- Carries the fixed contacts of a three-pole, 230 V, 30 A knife switch. It must insulate at 1,500 V and stand arcs nearby.
- Datum: centre of its base. Poles at y 0 and ±56.
- In each pole: a fuse clip at x −27 and a jaw at x −4, joined by a bar 38 x 12 mm; a second jaw at x 22 on a 12 mm wide strap that leaves towards +x. Bars are 2.5 mm thick, 17.5 mm above the base.
- The contacts' 0.8 mm feet lie under the bars, riveted to them by bushes tapped M4. The bushes' rims, 7.1 mm across, stand 0.8 mm out below the feet. M4 screws enter the bushes from below and hold the contacts.
- Tapped M4 floor posts, 7.1 mm across, rise 4 mm above the base at x −20 and 16, y ±28.
- A hood stands on the block from x 6 onwards. Its screws pass down to the posts at x 16.
- Neighbours lie beyond x −43.5 and 44. 3,000 a year.

Six jaws must stay in line with moving blades, so one rigid moulding holds all three poles. It is phenolic, compression moulded, 85 x 148 x 19 mm, and fills the room between its neighbours with 1 mm or more to spare.

Recesses 1.5 mm deep hold the bars, and deeper ones the feet, so that nothing turns under its screw. The recess for each link ends short of the one for the strap. Solid phenolic stays between them, since only the blade may join the two.

The posts at x −20 fit in 7.4 mm holes and locate the block. Those at x 16 have 8.4 mm, so variation in moulding shrinkage cannot make the four bind. Around them, 15 mm square pads are left solid to carry the hood's screws.

Ribs 4 mm high run beside the middle pole to lengthen the surface path. They stop at x 6, which leaves the hood a flat seat.

The model, in CadQuery:

```python
"""Switch block."""

from math import radians, tan
import cadquery as cq

SHEET = 1.5
M4 = 4
PLAY = 0.4
STANDOFF_H = 6
STANDOFF_ROOM = 8.4
STANDOFF_FIT, SET_HOLE = 7.4, 5  # the floor posts (standoffs), not their screws, put the block in line
PITCH = 56
POLES = (-PITCH, 0, PITCH)
BETWEEN = (-PITCH / 2, PITCH / 2)
BLOCK_W, BLOCK_H, BLOCK_ROOF, ROOF, SCREW_SEAT, WALL, DRAFT = 148, 19, 8, 4, 14, 3.5, 1
SWITCH_X, SWITCH_L, SWITCH_SCREW_X = 198.5, 85, 178.5
RIB_W, RIB_H, RIB_PITCH, WELL, KEY_X = 6, 4, 14, 10, 160.5
HOOD_X = 223
HOOD_L = 37
HOOD_SCREW_X = 214.5
LEAF_SEAT_W, LINE_SEAT_W = 17, 28
STAB_X = 286
BAR_W = 12
BAR_SINK = 1.5
BAR_END = 7.5
BUSH = 7.1
BUSH_RIM = 0.8
FUSE_X = 152.5
FUSE_SPAN = 38
LINE_CLIP_X = FUSE_X + FUSE_SPAN / 2
JAW_X = 194.5
LINE_JAW_X = 220.5
LEAF_T = 0.8
JAW_W = 17


def row(x, ys=POLES):
    return [(x, y) for y in ys]


def at_height(z):
    return cq.Workplane("XY", origin=(0, 0, z))


def rounded(length, width, radius):
    return cq.Sketch().rect(length, width).vertices().fillet(radius).reset()


def moulding(length, height, screw_x, seat, well=WELL, roof=ROOF, width=BLOCK_W, pads=()):
    """A phenolic block, cored from below into a chamber for each pole, with two screws between them.
    pads: (place, length, width) of what is left solid."""
    block = cq.Workplane("XY").placeSketch(rounded(length, width, 1.5)).extrude(height, taper=DRAFT)
    chambers = (
        cq.Sketch()
        .rect(length - 2 * WALL, width - 2 * WALL)
        .push(row(screw_x, BETWEEN))
        .rect(2 * length, WALL, mode="s")
        .face(rounded(well + 2 * WALL, well + 2 * WALL, 2), mode="s")
        .reset()
    )
    for places, pad_l, pad_w in pads:
        chambers = chambers.push(places).face(rounded(pad_l, pad_w, 2), mode="s").reset()
    block = block.cut(
        cq.Workplane("XY").placeSketch(chambers.clean()).extrude(height - roof, taper=DRAFT)
    )
    if seat < height:
        wells = at_height(height).pushPoints(row(screw_x, BETWEEN)).circle(well / 2)
        block = block.cut(wells.extrude(seat - height, taper=DRAFT))
    return block.cut(screw_holes(screw_x, seat))


def screw_holes(x, depth, d=SET_HOLE):
    """Two holes between the poles, cored from below."""
    return (
        cq.Workplane("XY")
        .pushPoints(row(x, BETWEEN))
        .circle(d / 2 + depth * tan(radians(DRAFT)))
        .extrude(depth, taper=DRAFT)
    )


def standoff_rooms(x, d=STANDOFF_FIT):
    return screw_holes(x, STANDOFF_H - SHEET + PLAY, d)


def ribs(start, end, screw_x):
    """Two low ribs on each side of the middle pole; they lengthen the creepage."""
    places = [
        ((start + end) / 2, y + side * RIB_PITCH / 2) for y in BETWEEN for side in (-1, 1)
    ]
    pairs = (
        at_height(BLOCK_H)
        .pushPoints(places)
        .rect(end - start - 2 * BLOCK_H * tan(radians(DRAFT)), RIB_W)
        .extrude(RIB_H, taper=3 * DRAFT)
    )
    for x, y in row(screw_x, BETWEEN):
        cone = cq.Solid.makeCone(WELL / 2, WELL / 2 + 0.2, RIB_H, cq.Vector(x, y, BLOCK_H))
        pairs = pairs.cut(cq.Workplane(obj=cone))
    return pairs


def seats(start, end, width=BAR_W, depth=BAR_SINK):
    """A recess for each pole, which keeps a bar or a leaf's foot from turning."""
    return (
        at_height(BLOCK_H - depth)
        .pushPoints(row((start + end) / 2))
        .box(end - start + PLAY, width + PLAY, depth, centered=(True, True, False))
    )


def bush_holes(x):
    """A screw's way through the roof of each pole's chamber, with room for the bush's rim above it."""
    top = at_height(BLOCK_H).pushPoints(row(x))
    rooms = top.circle((BUSH + PLAY) / 2).extrude(
        -(BAR_SINK + LEAF_T + BUSH_RIM + PLAY), taper=DRAFT
    )
    pins = (
        at_height(BLOCK_H)
        .pushPoints(row(x))
        .circle((M4 + 2 * PLAY) / 2)
        .extrude(-BLOCK_ROOF, taper=DRAFT)
    )
    return rooms.union(pins)


screw_x, key_x, hood_x = (x - SWITCH_X for x in (SWITCH_SCREW_X, KEY_X, HOOD_SCREW_X))
pads = [(row(key_x, BETWEEN), 12, 13), (row(hood_x, BETWEEN), 15, 15)]
block = moulding(SWITCH_L, BLOCK_H, screw_x, SCREW_SEAT, roof=BLOCK_ROOF, pads=pads)
block = block.union(ribs(-SWITCH_L / 2, HOOD_X - HOOD_L / 2 - SWITCH_X, screw_x))
block = block.cut(
    at_height(BLOCK_H)
    .pushPoints(row(key_x, BETWEEN))
    .rect(4, 7)
    .extrude(ROOF - BLOCK_H, taper=DRAFT)
)
block = (
    block.cut(screw_holes(hood_x, BLOCK_H))
    .cut(standoff_rooms(hood_x, STANDOFF_ROOM))
    .cut(standoff_rooms(screw_x))
)

recesses = [
    seats(LINE_CLIP_X - BAR_END, JAW_X + BAR_END),
    seats(LINE_CLIP_X - BAR_END, LINE_CLIP_X + BAR_END, LINE_SEAT_W, BAR_SINK + LEAF_T),
    seats(LINE_JAW_X, STAB_X),
]
for x in (JAW_X, LINE_JAW_X):
    recesses.append(seats(x - JAW_W / 2, x + JAW_W / 2, LEAF_SEAT_W, BAR_SINK + LEAF_T))
recesses += [bush_holes(x) for x in (LINE_CLIP_X, JAW_X, LINE_JAW_X)]
for recess in recesses:
    block = block.cut(recess.translate((-SWITCH_X, 0, 0)))

result = block
```
